We need the section that surrounds the resolver at the back of a servo motor and carries the signal connector. Measure z rearward from its front joint, y up.

In front is a shield with a 133 mm pilot, 3 high. M5 × 40 screws at (−34, 69.5) and its quarter turns must go 10.5 into it, and a 3 mm pin at (−40.5, 65) stands 3.5 out of it. Liquid sealant closes this joint. Round (34, 69.5) and its quarter turns the shield's face has screw pockets of 6 mm radius, open to the outside, which the sealed face must pass. Behind, at z 37.5, comes a cover with a 126.9 pilot, 4 long, and a flat sealing face; its M5 screws at (34, 69.5) and quarter turns reach 12 in. The connector has an M20 × 1.5 thread, 6.5 long, seated 76.8 above the axis at x 17, z 20.5. There its lock nut, with a foot of 26 mm, presses an O-ring onto the casting.

With the cover off, everything within radius 57 must be reachable. Mounting-screw heads pass 74.5 from the axis at 45°. Coolant splash, IP64; only light loads. 12,000 a year.

This is a thin box with many holes, all along one axis but for the connector's. That suits die-cast A380, faced and bored from both ends.

The wall is 6 mm. A 6 mm bulkhead at the rear has a 127 mm opening, which centres the cover and leaves the plugs and resolver in reach. Round the opening a recess of 132.4 mm, 1.5 deep, holds a 2 mm O-ring. The cover's flat face squeezes it by a quarter and can lift straight off.

The front screws' heads lie in open pockets 8 mm deep, so 29.5 mm of casting leaves 10.5 mm of screw for the shield. Cores hollow the shoulders to keep the walls even. The small blind holes from the rear are 11.5 deep, but the one beside the connector is 8.5: it leaves 1.85 mm to the thread, and at 11.5 it would cut into it.

The model, in build123d:

```python
"""Resolver housing."""

from math import cos, radians, sin, tan
from build123d import *

HALF = 77.5
SHOULDER_X, FLANK_LEAN, SHOULDER_R, VALLEY_R = 39.5, 26, 9, 12
HOUSING_AT = 178
COVER_AT = 215.5
HOUSING_L = COVER_AT - HOUSING_AT
FLANGE_CORNERS = 186
STOCK = 0.5
LEAD_IN = 0.5
DRAFT_OUT = 0.8
DRAFT_IN, DRAFT_SHORT, DRAFT_CORE = 1.5, 3, 1.2
WALL = 5
BODY_WALL = 6
ROOT_R = 1
HOUSING_BOSS = (23.5, 59, 7)  # at the front joint it leaves 4 of sealing face round the shield's screw pockets
TIE_XY, HOUSING_XY = (34, 69.5), (-34, 69.5)
POCKET_R, POCKET_L = 5.6, 8
COVER_TAP = 15
CLEARANCE = {4: 4.5, 5: 5.5, 6: 6.6}
HOUSING_DOWEL_XY = (-40.5, 65)
DOWEL_D = 3
HOUSING_DOWEL_DEPTH = 4.5
PILOT_D = 133
PILOT_H = 3
BULKHEAD_T, COVER_BORE = 6, 127
SAVERS, SAVER_D, SAVER_L, SCREW_CORE_D = [(39.5, 63.5), (27, 66)], 3.5, 12, 8  # cores that keep the shoulders' walls even
PORT_SAVER, PORT_SAVER_L = SAVERS[1], 9  # it opens outside the cover's O-ring, so it ends short of the signal connector's thread
CORD_SEAT_D = 132.4
CORD_SEAT_DEPTH = 1.5
SIGNAL = (17, 198.5, 26)
PORT_Y, PORT_SPOT_D = 76.8, 28
PORT_THREAD = 20


def polar(r, angle):
    return r * cos(radians(angle)), r * sin(radians(angle))


def turned(points, angle):
    """The points turned about the axis; a corner keeps its radius."""
    c, s = polar(1, angle)
    return [(x * c - y * s, x * s + y * c, *rest) for x, y, *rest in points]


def pinwheel(*points):
    return [p for k in range(4) for p in turned(points, 90 * k)]


def rounded(corners):
    """A face through corners (x, y) or (x, y, radius)."""
    with BuildSketch() as face:
        Polygon(*[c[:2] for c in corners], align=None)
        for radius in sorted({c[2] for c in corners if len(c) > 2}):
            spots = [Vector(c[:2]) for c in corners if c[2:] == (radius,)]
            fillet([v for v in face.vertices() if any((Vector(v) - s).length < 1e-4 for s in spots)], radius)
    return face.sketch


def spun(corners, arc=360):
    """A solid of revolution about z through corners (r, z) or (r, z, radius)."""
    with BuildPart() as solid:
        with BuildSketch(Plane.XZ):
            add(rounded(corners))
        revolve(axis=Axis.Z, revolution_arc=arc)
    return solid.part


def drafted(sketch, start, end, angle, tip_r=0):
    """A prism that narrows from z = start to z = end, where its edge may be rounded."""
    with BuildPart() as solid:
        with BuildSketch(Plane.XY.offset(start)):
            add(sketch)
        extrude(amount=end - start)
        walls = [face for face in solid.faces() if abs(face.normal_at().Z) < 0.5]
        draft(walls, Plane((0, 0, start), z_dir=(0, 0, end - start)), angle)
        if tip_r:
            fillet(solid.edges().group_by(Axis.Z)[-1 if end > start else 0], tip_r)
    return solid.part


def lean(length, angle):
    return abs(length) * tan(radians(angle))


def core_pin(d, start, end, angle=DRAFT_SHORT):
    """The room of a tapered die pin, d across at its tip."""
    return spun([(0, start), (d / 2 + lean(end - start, angle), start), (d / 2, end), (0, end)])


def shoulder_x(inset):
    return SHOULDER_X - inset * tan(radians(45 - FLANK_LEAN / 2))


def flank_x(y, inset):
    return shoulder_x(inset) + lean(HALF - inset - y, FLANK_LEAN)


def body_corners(inset=0):
    half, x = HALF - inset, shoulder_x(inset)
    valley = flank_x(0, inset) / (1 + lean(1, FLANK_LEAN))
    return pinwheel((half, x, SHOULDER_R - inset), (valley, valley, VALLEY_R + inset), (x, half, SHOULDER_R - inset))


def room_section(tie_boss, housing_boss=None):
    """The inside of a casting follows its outside, and passes round the screws' bosses in its shoulders."""
    corners, top = body_corners(BODY_WALL), HALF - BODY_WALL
    way = lambda boss: [(flank_x(boss[1], BODY_WALL), boss[1], 4), boss, (boss[0], top, 2)] if boss else [(*corners[2][:2], 4)]
    return rounded(pinwheel(corners[1], *way(tie_boss), *[(-x, y, r) for x, y, r in way(housing_boss)[::-1]]))


def screw_pockets(xy, length):
    """The open pockets round four screw heads, in the shoulders at the rear of a casting."""
    r, side = POCKET_R + lean(POCKET_L, DRAFT_SHORT), 1 if xy[0] > 0 else -1
    x, y = abs(xy[0]) - r, xy[1] - r
    pocket = [(side * x, y, r), (side * (x + 25), y), (side * (x + 25), y + 20), (side * x, y + 20)]
    return [drafted(rounded(turned(pocket, 90 * k)), length + STOCK, length - POCKET_L, DRAFT_SHORT) for k in range(4)]


def port(x, z):
    """Spot face and M20 x 1.5 thread for a connector."""
    seat = Plane((x, PORT_Y, z), x_dir=(1, 0, 0), z_dir=(0, 1, 0))
    return seat * spun([(0, 2), (PORT_SPOT_D / 2, 2), (PORT_SPOT_D / 2, 0), (PORT_THREAD / 2, 0), (PORT_THREAD / 2, -20), (0, -20)])


def resolver_housing_casting():
    face, back, bulkhead = -STOCK, HOUSING_L + STOCK, HOUSING_L - BULKHEAD_T
    with BuildPart() as casting:
        add(drafted(rounded(body_corners()), face, back, DRAFT_OUT))
        add(drafted(room_section(HOUSING_BOSS, HOUSING_BOSS), face, bulkhead, DRAFT_IN, ROOT_R), mode=Mode.SUBTRACT)
        add(core_pin(COVER_BORE - 1.5, back, bulkhead), mode=Mode.SUBTRACT)
        add(screw_pockets(HOUSING_XY, HOUSING_L), mode=Mode.SUBTRACT)
        with Locations(*pinwheel(HOUSING_XY)):
            add(core_pin(SCREW_CORE_D, face, HOUSING_L - POCKET_L - WALL, DRAFT_CORE), mode=Mode.SUBTRACT)
            add(core_pin(CLEARANCE[5], face, HOUSING_L - POCKET_L, DRAFT_IN), mode=Mode.SUBTRACT)
        with Locations(*pinwheel(TIE_XY)):
            add(core_pin(3, back, HOUSING_L - COVER_TAP, 2), mode=Mode.SUBTRACT)
            add(core_pin(SCREW_CORE_D, face, HOUSING_L - COVER_TAP, DRAFT_CORE), mode=Mode.SUBTRACT)
        for xy in pinwheel(*SAVERS):
            with Locations(xy):
                add(core_pin(SAVER_D, back, back - (PORT_SAVER_L if xy == PORT_SAVER else SAVER_L)), mode=Mode.SUBTRACT)
        with Locations(HOUSING_DOWEL_XY):
            add(core_pin(DOWEL_D + 0.5, face, HOUSING_DOWEL_DEPTH), mode=Mode.SUBTRACT)
    return casting.part


pilot, bore, seat, floor = PILOT_D / 2, COVER_BORE / 2, CORD_SEAT_D / 2, HOUSING_L - CORD_SEAT_DEPTH
with BuildPart() as housing:
    add(resolver_housing_casting())
    add(spun([(0, -1), (FLANGE_CORNERS, -1), (FLANGE_CORNERS, 0), (pilot + LEAD_IN, 0), (pilot, LEAD_IN), (pilot, PILOT_H + 0.5), (bore, PILOT_H + 0.5),
              (bore, floor), (seat, floor), (seat, HOUSING_L), (FLANGE_CORNERS, HOUSING_L), (FLANGE_CORNERS, HOUSING_L + 1), (0, HOUSING_L + 1)]),
        mode=Mode.SUBTRACT)
    with Locations(*pinwheel(TIE_XY)):
        add(core_pin(5, HOUSING_L, HOUSING_L - COVER_TAP, 0), mode=Mode.SUBTRACT)
    add(port(SIGNAL[0], SIGNAL[1] - HOUSING_AT), mode=Mode.SUBTRACT)

result = housing.part
```
